A flat battery slides endways into a cradle until a latch rises behind it. Something soft must fill the gap at the far end and keep the battery against the latch, without rattle.

The gap runs from the battery's end to a fixed upright stop. It is 2.9 mm with a 38 mm battery, but batteries vary from 37.5 to 39 mm, so it ranges from 3.4 down to 1.9 mm. The stop's face is 8 mm wide and 7.5 mm high, with a small fillet at its top. The battery's end is 20 × 7.5 mm with edges rounded to 1.5 mm, and its pouch must not be dented. It meets the pad head on; nothing slides across it.

The battery weighs 10 g and comes out for every charge. We need 30,000 a year, one per craft.

The gap varies by 1.5 mm, which a hard stop can't follow, so this is a block of foam. It is 4 mm thick. The shortest battery still squeezes it by 0.6 mm, the usual one by 1.1 mm and the longest by 2.1 mm, about half its thickness. It therefore always pushes toward the latch and never goes solid.

At 7 × 6 mm it stays inside the stop's face and below the fillet, and it spreads the push over the pouch.

Self-adhesive strip, cut on a steel-rule die, needs no other fixing. The battery only presses on the pad, so the glue sees little shear. The corners are rounded to 1 mm, which leaves no sharp tip to peel.

The part in CadQuery (millimetres):

```python
"""Battery pad."""

import cadquery as cq

PAD_L = 7
PAD_W = 6
PAD_T = 4
PAD_CORNER = 1

result = (
    cq.Workplane("XY")
    .rect(PAD_W, PAD_L)
    .extrude(PAD_T)
    .edges("|Z")
    .fillet(PAD_CORNER)
)
```
